- Joins a drive chain to the toe of a pedal's footboard; needed 50,000 times a year.
- Datum: the axis of an M5 screw through the board, where it meets the board's underside. x points out over the toe, z up.
- The underside is flat. The toe ends at x = 12. Its wall starts at x = 8.7 and has a notch, 5.6 mm wide below and 4.8 mm at its roof, which is level with the underside.
- The screw comes from above and leaves 14.5 mm below the underside for this part and a nut 6.2 mm high.
- Chain ISO 606 04C: its last pin, 2.3 mm, lies across at x = 20, z = −6.5. The connecting link leaves 4.8 mm between its plates. The next link's plates have 2.9 mm round ends, one 6.35 mm pitch away.
- The chain pulls up with 300 N and swings on the pin at every stroke, for 5 million strokes, with little grease.

The pin rubs in this part on every stroke, so the eye has to be hard. Pressed and sintered steel, hardened and blackened, gives that and the small, exact shape together. It is pressed along the pin, in two levels: a body 12 mm wide and a tongue of 4.4 mm. The pin's hole comes from a core rod, and only the 5.5 mm screw hole is drilled across.

The tongue runs out through the notch, which keeps the block from turning on its single screw. Its top bears on the notch's roof as far as the toe's edge, so the chain's lever is only about 8 mm. There the tongue is nearly 8 mm high, and 300 N gives about 55 MPa.

The eye is 6.4 mm across, with 2 mm of wall round a 2.4 mm hole. Its 3.2 mm radius and the next link's 2.9 mm fit within the 6.35 mm pitch. The body is 7 mm high, which leaves the screw enough thread for the nut.

CAD program (FreeCAD, mm):

```python
"""Chain block. x and z are counted from the board's hinge; the brief's datum lies at x = 242, z = 1.5."""

import FreeCAD as App
import Part
from FreeCAD import Vector

TOE = 254
TOE_SCREW = 242
TOE_HOLE = 5.5
EYE_X, EYE_Z, EYE_R, TONGUE_T = 262, -5, 3.2, 4.4  # the eye takes the place of an inner link of the 04C chain
BLOCK_W = 12
BLOCK_H = 7
BLOCK_TOP = 1.5
PIN_HOLE = 2.4

Y = Vector(0, 1, 0)
Z = Vector(0, 0, 1)


def both(half):
    """A whole outline from its +y half."""
    return [(x, -y) for x, y in half] + half[::-1]


def prism(points, direction):
    """A closed outline, extruded."""
    return Part.Face(Part.makePolygon(points + points[:1])).extrude(direction)


def edges_along(shape, axis):
    """The straight edges parallel to an axis."""
    return [
        e for e in shape.Edges
        if isinstance(e.Curve, Part.Line) and abs(e.tangentAt(e.FirstParameter).dot(axis)) > 0.999
    ]


def block_side():
    """The chain block's side outline, in the board's x and z, over the block's width."""
    heel, low = TOE_SCREW - BLOCK_W / 2, BLOCK_TOP - BLOCK_H
    eye = Part.makeCylinder(EYE_R, BLOCK_W, Vector(EYE_X, -BLOCK_W / 2, EYE_Z), Y)
    outline = [(heel, BLOCK_TOP), (heel, low), (TOE - 4, low), (EYE_X - 0.7, EYE_Z - EYE_R + 0.1), (EYE_X, EYE_Z + 2), (TOE, BLOCK_TOP)]
    side = prism([Vector(x, -BLOCK_W / 2, z) for x, z in outline], Y * BLOCK_W)
    side = side.fuse(eye).removeSplitter()
    corners = []
    for e in edges_along(side, Y):
        c = e.CenterOfMass
        if c.x < EYE_X - 1 and (c.z > EYE_Z or c.x < TOE):
            corners.append(e)
    return side.makeFillet(1, corners)


def block_compact():
    """Joins the chain to the toe. Its hardened eye is the bush of the chain's last pin."""
    shoulder, end = TOE_SCREW + BLOCK_W / 2, EYE_X + 2 * EYE_R
    outline = both([(0, BLOCK_W), (shoulder, BLOCK_W), (shoulder, TONGUE_T / 2), (end, TONGUE_T / 2)])
    plan = prism([Vector(x, y, -20) for x, y in outline], Z * 40)
    corners = [
        e for e in edges_along(plan, Z)
        if e.CenterOfMass.x < end - 1 and abs(e.CenterOfMass.y) < TONGUE_T
    ]
    plan = plan.makeFillet(1, corners)
    pin = Part.makeCylinder(PIN_HOLE / 2, BLOCK_W, Vector(EYE_X, -BLOCK_W / 2, EYE_Z), Y)
    return block_side().common(plan).cut(pin)


screw = Part.makeCylinder(TOE_HOLE / 2, BLOCK_H + 2, Vector(TOE_SCREW, 0, BLOCK_TOP - BLOCK_H - 1))
result = block_compact().cut(screw).removeSplitter()
Part.show(result)
```
